The lid of a drone's body hinges at the tail and latches at the nose. At the nose we need a small piece that centres the lid as it shuts and presses on a rubber washer, which keeps the latch taut.

Take the top of the body's ring frame as zero. The frame is 2 mm thick and has a 4.5 mm hole there. The shell's edge stands 5 mm outward of the hole's centre. Above, in line, the lid's own ring has its underside at 4.35 mm when shut; it is 2 mm thick with a 4.2 mm hole. The washer is 9 mm across with a 3.8 mm bore, 3 mm thick, and lies on the frame. Squeezed by 0.7 mm it gives the 50 N we want. It must stay with the lid when that opens.

It works outdoors, and we need 150 a year.

Everything lies on one axis, so this is a small turned piece: 6061 bar, cut and parted off in one chucking.

The squeezed washer is 2.3 mm thick, and the lid's ring is at 4.35. A shoulder 2.05 mm high fills the difference and so sets the squeeze. It is 9 mm across, like the washer, and clears the shell's edge by 0.5 mm. Under 50 N its face sees about 1 MPa.

Above the shoulder a 4 mm stub, as long as the ring is thick, is bonded in the 4.2 mm hole. Below it a 4 mm pin reaches down 8 mm. The washer's 3.8 mm bore grips that pin and so stays with the lid.

In the frame's hole the pin has 0.25 mm of play all round, close enough to centre the nose. Its last 2.5 mm taper to 2 mm, so it finds the hole while the lid still swings.

The model, in build123d:

```python
"""Lid peg. Its pin centres the lid's nose in the rim frame; z = 0 is its shoulder."""

from build123d import *

SKIN = 1
RIM_Z = 490
GASKET_T = 5
GASKET_SQUEEZE = 1.65
LID_RING_T = 2
LID_RING_Z = RIM_Z + GASKET_T - GASKET_SQUEEZE
PEG_D = 4
PEG_L = 8
PEG_SHOULDER = 9
BUFFER_T, BUFFER_SQUEEZE = 3, 0.7  # rubber under the peg keeps the latch's bail taut with about 50 N; 10 g shakes the lid with 35
PEG_Z = RIM_Z - SKIN + BUFFER_T - BUFFER_SQUEEZE


def lathe_section(*rows):
    """Half the section of a round piece, from rows of diameter and height."""
    with BuildSketch(Plane.XZ) as section:
        Polygon(*[(d / 2, z) for d, z in rows], align=None)
    return section.sketch


PEG_TOP = LID_RING_Z - PEG_Z
PEG_PIN = [(PEG_D - 2, -PEG_L), (PEG_D, 2.5 - PEG_L), (PEG_D, 0), (PEG_SHOULDER, 0)]
PEG_STUB = [(PEG_SHOULDER, PEG_TOP), (PEG_D, PEG_TOP), (PEG_D, PEG_TOP + LID_RING_T)]

with BuildPart() as peg:
    revolve(lathe_section((0, -PEG_L), *PEG_PIN, *PEG_STUB, (0, PEG_TOP + LID_RING_T)), Axis.Z)

result = peg.part
```
